- One of a pair that guides a tool plate and takes its side load. Distances are rearward from the plate's rear face.
- Plate: a seat 12.73 mm in diameter and 6 mm deep. A 1/4-20 screw comes through from the front and reaches 9.6 mm past the seat's floor.
- Two ball bushings for a 1/2 in shaft, whose balls roll directly on this piece. Their centres are 35 mm apart.
- A clamp collar with a 12.7 mm bore can be set anywhere up to 121.4 mm behind the plate (its rear face). It stops the stroke with up to 624 N along the shaft.
- The pair carries 75.5 N at the tool face, 69.6 mm ahead of the front bushing's centre at full stroke.
- Open space behind; -29 to 82 °C.
- 600 a year.

Balls rolling on the surface call for a hard, ground shaft. Case-hardened 12.7 mm shafting is sold that way, so only the ends are worked: faced, chamfered 0.8 mm to enter seals and bushings, and one end tapped in the soft core.

Bending is light. Half of 75.5 N at 69.6 mm is 2630 N mm, and on a section modulus of 201 mm³ that is 13 MPa. Stiffness matters more, and the pair bends only about 0.02 mm at the tool face.

The length is 132 mm: 6 mm in the plate's seat, 121.4 mm to the collar's rearmost place and 4.6 mm beyond it, so the collar always grips over its full width.

The 1/4-20 thread is 12 mm deep in a 15 mm hole. The screw uses 9.6 mm of it, 1.5 diameters, and pulls the shaft's end square against the seat's floor.

The model, in CadQuery:

```python
"""Guide shaft. Origin at the tapped end, on the floor of the plate's seat, 6 mm ahead of the plate's rear face; z points forward, so the shaft runs down from it."""

import math
import cadquery as cq

INCH = 25.4
DRILL_ANGLE = 118
UNC_14_D, UNC_14_DRILL = 6.35, 5.1  # 1/4-20 UNC
MOUTH = 0.15  # countersink beyond a thread's major diameter, a side
SHAFT_D, SHAFT_L, SHAFT_CHAMFER = 0.5 * INCH, 132, 0.8
SHAFT_THREAD_L, SHAFT_DRILL_L = 12, 15


def point(d):
    """The length of a twist drill's point."""
    return d / 2 / math.tan(math.radians(DRILL_ANGLE / 2))


tapped = (
    cq.Workplane("XZ")
    .polyline(
        [
            (0, 0),
            (UNC_14_D / 2 + MOUTH, 0),
            (UNC_14_D / 2, -MOUTH),
            (UNC_14_D / 2, -SHAFT_THREAD_L),
            (UNC_14_DRILL / 2, -SHAFT_THREAD_L),
            (UNC_14_DRILL / 2, -SHAFT_DRILL_L),
            (0, -SHAFT_DRILL_L - point(UNC_14_DRILL)),
        ]
    )
    .close()
    .revolve(360, (0, 0, 0), (0, 1, 0))
)

shaft = (
    cq.Workplane("XY")
    .circle(SHAFT_D / 2)
    .extrude(-SHAFT_L)
    .edges("%CIRCLE")
    .chamfer(SHAFT_CHAMFER)
    .cut(tapped)
)

result = shaft
```
